Two of these uprights carry a rocking platform, and one design must serve both sides; 800 are needed a year. Measured from the rocking axis, the base plate lies 136 mm below, with 9 mm screw holes 45 mm and 6 mm locating pins 22 mm to either side, the pins standing 10 mm high. On each side an M10 bolt draws in a 19.98 mm pivot pin that carries a bearing (inner ring 28.6 mm outside). The right pin reaches 12 mm into the upright and presses the ring against it; the left one is drawn onto the floor of a seat 13 mm deep, and its ring stays free to slide 1 mm each way. A cheek flush with the ring swings past. A 10 mm stop post sits 50 mm below the axis, an 8 mm switch 21 mm aside and 52 mm below, an M4 cable clamp 45 mm aside and 96 mm below, and a cross-tie's M8 screw 45 mm aside and 61 mm below. A moving hood leaves 38 mm round the axis, 33 mm to each side just below it, and 20 mm outward from the ring. The bearing brings up to 1.5 kN, the post 700 N.

The upright must hold a bearing true beside a moving cheek, so I mill it from 6061 plate, 16 mm thick without its boss. The outline needs no casting tool at 800 a year.

A boss 28 mm across and 2 mm high can touch only the bearing's inner ring and keeps the plate clear of the cheek. Its 20 mm bore is 13 mm deep and leaves a 5 mm floor for the M10 bolt. The head is round, with a 30 mm radius, so it stays inside the swinging hood.

Below, the plate widens to 120 mm for the screws and pins. The bearing's 1.5 kN, taken as all downward, acts up to 19 mm from the plate's middle. At the neck, where the post and switch holes leave 42 mm, this gives 28.5 N m / 1,790 mm³ = 16 MPa.

Both hips have M8 threads, so the tie fits whichever way the piece is turned. The post's hole is 0.02 mm under size for a press fit. A 56 × 30 mm window opens the foot.

The part in CadQuery (millimetres):

```python
"""Support. Origin on the rocking axis, at the inner face; +X points outward."""

import cadquery as cq

PITCH = {3: 0.5, 4: 0.7, 5: 0.8, 6: 1.0, 8: 1.25, 10: 1.5, 12: 1.75}
CORE = {3: 2.5, 4: 3.3, 5: 4.2, 6: 5.0, 8: 6.8, 10: 8.5, 12: 10.2}
CLEAR = {3: 3.4, 4: 4.5, 5: 5.5, 6: 6.6, 8: 9.0, 10: 11.0}
TAPPED = {3: 9, 4: 12, 5: 12, 6: 13, 8: 20, 10: 19}  # depth of blind threads
FLOOR_Z = 8
CHASSIS = dict(x=196, y=272, thick=8, corner=22)
DECK_Z = FLOOR_Z + CHASSIS["thick"]
SEAT_GRIP = 0.02  # seats are cut so much under the pin that they hold
AXIS_Z = 152
SUPPORT = dict(x=144, thick=16, half=60, head=30, hip_z=-61, neck_r=6.5, hip_r=4, boss=(28, 2), lead_in=0.8, bore=13, screw_y=45, dowel_y=22, dowel=12)
SUPPORT_WINDOW = (56, 30, 10, -100)  # width, height, corner, middle
PIVOT_BEARING = (20, 47, 14, 28.6)  # 6204: bore, outside, width, inner ring
STOP = dict(r=50, pin=(10, 32), sleeve=(16, 16), edge=0.5)  # steel post with a sleeve
HOME = (-21, -52)  # where the home switch looks at the edge of the cheek's notch
HARNESS_CLAMP = dict(screw=(-45, -96), drop=11, bore=6.4, wall=1.5, width=10)  # on the right support, its screw from the rocking axis


def bore(part, plane, points, d, depth):
    """Holes at points on a plane; they run along the plane's normal."""
    return part.copyWorkplane(cq.Workplane(plane)).pushPoints(points).circle(d / 2).cutBlind(depth)


def tap(part, plane, points, d):
    """A blind thread, with its core drilled two pitches deeper."""
    part = bore(part, plane, points, d, TAPPED[d])
    return bore(part, plane, points, CORE[d], TAPPED[d] + 2 * PITCH[d])


s, foot = SUPPORT, DECK_Z - AXIS_Z
width, high, corner, middle = SUPPORT_WINDOW
boss_d, boss_h = s["boss"]

inner = cq.Plane(origin=(0, 0, 0), xDir=(0, 1, 0), normal=(1, 0, 0))
seat = cq.Plane(origin=(-boss_h, 0, 0), xDir=(0, 1, 0), normal=(1, 0, 0))
sole = cq.Plane(origin=(s["thick"] / 2, 0, foot), xDir=(1, 0, 0), normal=(0, 0, 1))
hips = cq.Plane(origin=(s["thick"] / 2, 0, s["hip_z"]), xDir=(1, 0, 0), normal=(0, 0, -1))

support = (
    cq.Workplane("YZ")
    .moveTo(s["half"], foot)
    .lineTo(s["half"], s["hip_z"])
    .lineTo(s["head"], s["hip_z"])
    .lineTo(s["head"], 0)
    .threePointArc((0, s["head"]), (-s["head"], 0))
    .lineTo(-s["head"], s["hip_z"])
    .lineTo(-s["half"], s["hip_z"])
    .lineTo(-s["half"], foot)
    .close()
    .extrude(s["thick"])
)
for y, r in ((s["half"], s["hip_r"]), (s["head"], s["neck_r"])):
    support = (
        support.edges("|X")
        .filter(lambda e: abs(abs(e.Center().y) - y) + abs(e.Center().z - s["hip_z"]) < 0.01)
        .fillet(r)
    )

window = (
    cq.Workplane("YZ")
    .center(0, middle)
    .rect(width, high)
    .extrude(s["thick"])
    .edges("|X")
    .fillet(corner)
)
boss = (
    cq.Workplane("YZ")
    .circle(boss_d / 2)
    .extrude(-boss_h)
    .faces("<X")
    .edges()
    .chamfer(s["lead_in"])
)
support = support.cut(window).union(boss)

support = bore(support, seat, [(0, 0)], PIVOT_BEARING[0], s["bore"])
support = support.faces("<X").edges(cq.selectors.RadiusNthSelector(0)).chamfer(0.5)
support = bore(support, seat, [(0, 0)], CLEAR[10], s["thick"] + boss_h)
support = bore(support, inner, [(0, -STOP["r"])], STOP["pin"][0] - SEAT_GRIP, s["thick"])
support = bore(support, inner, [HOME], 8, s["thick"])
support = tap(support, inner, [HARNESS_CLAMP["screw"]], 4)

# In its foot, and in both hips, so that one piece serves either side.
for plane in (sole, hips):
    support = tap(support, plane, [(0, -s["screw_y"]), (0, s["screw_y"])], 8)
support = bore(support, sole, [(0, -s["dowel_y"]), (0, s["dowel_y"])], 6, s["dowel"])

result = support
```
